Two of these pieces, closed face to face, carry the twelve tip cones of a pipette at 9 mm pitch and join them to its neck tube. Measured up from the cones' ends, each cone steps from 4 to 5.5 mm across at 26 mm and ends in a 5.6 mm cap at 33 mm. Above them a piston bar, 104 mm long and 6.35 mm wide, moves between 37.4 mm, where it must be stopped, and 61.2 mm. Its 1 mm pistons enter the caps, and its 3 mm centre stem, which reaches down to 17.6 mm, runs in a bush 5 mm across and 2 mm long, at 34.5 mm. A 6 mm clip on the stem stands 0.6 mm above the bar, and screw heads stand 1.6 mm below it. The 12.7 mm tube begins at 63.3 mm and has a 3 mm cross hole at 71.3 mm. A sliding cover leaves room from 17 to 76.8 mm, 112 mm wide below 63 mm and at least 13.8 mm deep, or 19 mm over the tube, but its sides slope in and leave only 11 mm at 54 mm from the middle. The frame's ends stop the cover's 4.4 mm stroke, and its spring, 14.8 mm across, stands on the upper end round the tube. Pressing on tips can put 30 N on an outer cone. 10,000 pieces a year.

With the joint in the plane of the cones, everything can be laid into one half and closed with the other. The halves are alike, so each has a dowel on one side and its hole on the other, and three clearance holes opposite three screw pilots. One mould then makes all 10,000.

Glass-filled nylon gives stiffness with 1.6 mm walls. Ribs of 1.5 mm lie under the cones' shoulders and over their caps; their draft wedges the cones endwise, and the upper rib takes the 30 N. A block round the stem's bush ends at 37.4 mm and stops the bar.

An outer cone puts 30 × 49.5 = 1,485 N mm on the neck, so the tube is gripped over 13.5 mm. Its seat is 12.66 mm, and the joint face is relieved by 0.1 mm there, so that the upper screws pull both halves onto the tube and not onto each other. The bosses round these screws end 0.1 mm short of the joint face too. If they reached it, they would meet and leave a pinch of 0.04 mm at most, and moulding tolerance can use that up. A peg in the cross hole keeps the tube from turning or pulling out.

The model, in build123d:

```python
"""Frame half. Two of these, face to face, carry the cones, stop the piston bar and grip the neck tube. X runs up from the cones' ends; the joint face is z = 0"""

from build123d import *

DRAFT, WALL = 1, 1.8
PILOT_D = 1.45
CLEAR_D = 2.0
DOWEL_D, DOWEL_L = 1.8, 1.6  # moulded on each half
CHANNELS = 12
PITCH = 9
ROW = [(i - (CHANNELS - 1) / 2) * PITCH for i in range(CHANNELS)]
CONE_SHOULDER = 26
CONE_L = 32
CAP_T = 1
STROKE, BLOW_OUT, OVERRUN = 13, 2, 0.8  # 13 up from the bar's home at BAR_X draws 10.2 µL
TRAVEL = [-BLOW_OUT - OVERRUN, STROKE + OVERRUN]  # from stop to stop
BAR_X = 41
STRIP_T = 0.8
STEM_D = 3
TAIL_X, TAIL_D, TAIL_L = 34.5, 5, 2
HEAD = [(16, 58.8, 8, 52.5, 11.6), (67.5, 58.3, 4.8, 52, 9.3), (81.5, 54.6, 4.2, 50.5, 8.7), (83, 52.6, 2.5, 48.5, 5.5)]
SHOULDER_X = HEAD[-1][0]
PLATE_X = 15
SLIDE, IDLE = 6.67, 2.6  # the stroke of the slider that pushes the cover down, and its run before it meets the cover
EJECT = SLIDE - IDLE
EJECT_SPARE = 0.3
PLATE_T = 2
FRAME_X, FRAME_TOP, FRAME_W, FRAME_H = PLATE_X + PLATE_T, SHOULDER_X - WALL - EJECT - EJECT_SPARE, 54.2, 5.2
FRAME_WALL, FRAME_RIB, FRAME_R = 1.6, 1.5, 0.8  # and the radius of its inside corners
FRAME_SCREWS, FRAME_DOWEL = [(21.5, 5 * PITCH), (21.5, -2 * PITCH), (70.5, 9.8)], (21.5, 4 * PITCH)  # from each side
TUBE_X = 63.3
TUBE_D = 12.7
TUBE_BORE = 9.5
TUBE_PEG = 8
PEG_D = 3
CUT = Mode.SUBTRACT


def drawn(outline, z0, z1, draft):
    """A sketch at height z0, drawn to z1 and narrowing by its draft on the way."""
    with BuildPart() as part:
        extrude(outline, abs(z1 - z0), taper=draft)
        if part.part.center().Z * (z1 - z0) < 0:
            mirror(about=Plane.XY, mode=Mode.REPLACE)
    return Pos(0, 0, z0) * part.part


def prism(points, z0, z1, draft=DRAFT, r=0, inset=0):
    with BuildSketch() as outline:
        Polygon(*points, align=None)
        if inset:
            offset(amount=-inset, kind=Kind.INTERSECTION)
        if r:
            fillet(outline.vertices(), r)
    return drawn(outline.sketch, z0, z1, draft)


def block(x0, x1, y0, y1, z0, z1, draft=DRAFT, r=0):
    return prism([(x0, y0), (x1, y0), (x1, y1), (x0, y1)], z0, z1, draft, r)


def peg(at, d, z0, z1, draft=0.75):
    with BuildSketch() as outline, Locations(at[:2]):
        Circle(d / 2)
    return drawn(outline.sketch, z0, z1, draft)


def eased(shape, r):
    """A drawn shape with all its edges rounded, but for those round its foot."""
    foot = shape.bounding_box().min.Z + 0.01
    return shape.fillet(r, [e for e in shape.edges() if e.center().Z > foot])


def turned(*rows):
    """A round piece about X, from the corners (x, diameter) of its section."""
    with BuildPart() as part:
        with BuildSketch():
            Polygon(*[(x, d / 2) for x, d in rows], align=None)
        revolve(axis=Axis.X)
    return part.part


def rod(d, x0, x1, bore=0):
    return turned((x0, bore), (x0, d), (x1, d), (x1, bore))


def dowel(at):
    return peg(at, DOWEL_D, 0, -DOWEL_L)


def dowel_hole(at):
    return peg(at, DOWEL_D + 0.1, 0, DOWEL_L + 0.4, 0)


def frame_hollows():
    """Rooms for cones and piston bar, seats for cones, tail bush and neck tube. The draft of two ribs wedges cones and caps endwise."""
    inner, deep, rib, top = FRAME_W - FRAME_WALL, FRAME_H - FRAME_WALL, FRAME_RIB, FRAME_TOP - FRAME_WALL
    caps, floor = CONE_L + CAP_T, BAR_X - STRIP_T + TRAVEL[0]
    rooms = [block(x0, x1, -inner, inner, 0, deep, 0.5) for x0, x1 in ((FRAME_X + rib, CONE_SHOULDER - rib), (CONE_SHOULDER, caps), (caps + rib, TUBE_X - WALL))]
    rooms[2] -= block(caps, floor, -3.6, 3.6, deep, 0, 0.5)  # round the tail bush; the pistons' lower stop
    rooms += [prism([(TUBE_X, s * 8.2), (TUBE_X, s * 49.8), (top, s * 19.7), (top, s * 8.2)], 0, deep) for s in (-1, 1)]
    rooms = [eased(room, FRAME_R / 2 if k == 1 else FRAME_R) for k, room in enumerate(rooms)]  # the outer cones stand close to the corners of theirs
    seat = turned((FRAME_X - 1, 0), (FRAME_X - 1, 3.95), (21, 3.95), (21, 4.1), (CONE_L, 4.1), (CONE_L, 1.6), (floor, 1.6), (floor, 0))
    stem = [rod(STEM_D + 0.3, FRAME_X - 1, BAR_X), rod(TAIL_D - 0.03, TAIL_X, TAIL_X + TAIL_L), rod(6.6, TUBE_X - 3, TUBE_X + 1)]
    tube = rod(TUBE_D - 0.04, TUBE_X - 1, FRAME_TOP + 1) & block(TUBE_X, FRAME_TOP + 5, -10, 10, 0, 10, 0.5)
    slit = block(TUBE_X, FRAME_TOP + 1, -25, 25, 0, 0.1)  # lets the upper screws draw the halves onto the tube
    return [*rooms, *[Pos(0, y) * seat for y in ROW], *stem, tube, slit]


with BuildPart() as part:
    add(eased(prism([(FRAME_X, -FRAME_W), (TUBE_X, -FRAME_W), (FRAME_TOP, -20), (FRAME_TOP, 20), (TUBE_X, FRAME_W), (FRAME_X, FRAME_W)], 0, FRAME_H), FRAME_R + FRAME_WALL))
    add(rod(TUBE_D + 3.4, TUBE_X - 5, FRAME_TOP + 1) & block(TUBE_X - WALL, FRAME_TOP, -10, 10, 0, 10))
    add(frame_hollows(), mode=CUT)
    add(peg((TUBE_X + TUBE_PEG, 0), PEG_D - 0.04, TUBE_D / 2 + 0.5, TUBE_BORE / 2 + 0.1, 0))
    add([peg((x, side * y), 3.9, FRAME_H - 1, 0.1 if x > TUBE_X else 0) for x, y in [*FRAME_SCREWS, FRAME_DOWEL] for side in (-1, 1)])  # the upper ones end level with the slit
    add(dowel(FRAME_DOWEL))
    add(dowel_hole((FRAME_DOWEL[0], -FRAME_DOWEL[1])), mode=CUT)
    add([peg((x, side * y), d, 0, FRAME_H, 0) for x, y in FRAME_SCREWS for side, d in ((1, CLEAR_D), (-1, PILOT_D))], mode=CUT)

result = part.part
```
